Design the pin that joins a pair of lift bars to a crank in a mower's deck lift. Distances run along the pin, from the outer face of the first bar.

- Bars: 8 mm thick, at 0 to 8 and 127 to 135 mm, with 16.2 mm holes.
- Crank sleeve: 118 mm long over its two flanged 16 mm bushes, free between the bars. It turns through about 107° and must never be clamped.
- Fastening space: an M12 washer, 2.5 mm thick, and a lock nut 14.4 mm high, beyond the second bar.
- Worst load, a 2 g bump taken by one crank: 900 N at 17.5 mm and 3,700 N at 117.5 mm, both across the pin.
- It is fitted from the first bar's side and must come out for service.
- Wet and dusty; 1,200 a year.

The difficulty is to fasten the bars firmly while the sleeve stays free. A shoulder does it. The 15.94 mm shank is 134.5 mm long, half a millimetre less than the distance over the bars. The nut pulls the washer onto the shoulder and stops there, leaving 118.5 mm between the bars for a 118 mm sleeve.

The heavy load lies 13.5 mm from the second bar's middle. That bar carries about 3,400 N, so the bending stress is 3,400 × 13.5 / 398 = 115 MPa. C45 bears that easily.

The pin is turned from bar between chuck and centre, with a head 22 mm across and 5 mm thick. The M12 end runs to 155 mm, which passes the lock nut by about 3.5 mm. Zinc plating keeps it from rusting into the bars.

A plain round head would give no grip, and the pin would turn with the lock nut, which drags on the thread all the way on and off. So the head has two flats, 18 mm across and over its full 5 mm, for a second spanner of the nut's size. They are milled before plating.

The part in CadQuery (millimetres):

```python
"""Bar pin."""

import cadquery as cq

PLATE_T = 8
PIN_D = 16
HEAD_FLATS = 18  # across, for a spanner of the nut's size
BAR_XS = (370, 497)
BAR_GAP = BAR_XS[1] - BAR_XS[0] - PLATE_T

BAR_GRIP = BAR_GAP + 2 * PLATE_T

piece = (
    cq.Workplane("XY")
    .circle(PIN_D / 2 - 0.03)
    .extrude(BAR_GRIP - 0.5)
    .faces(">Z")
    .edges()
    .chamfer(0.5)
    .faces(">Z")
    .workplane()
    .circle(6)
    .extrude(20.5)
    .faces(">Z")
    .edges()
    .chamfer(1)
    .faces("<Z")
    .workplane()
    .circle(11)
    .extrude(5)
    .faces("<Z")
    .edges()
    .chamfer(1)
)

# the head's flats; they pass clear of the shank
flats = cq.Workplane("XY").rarray(HEAD_FLATS + 10, 1, 2, 1).box(10, 30, 20)

result = piece.cut(flats)
```
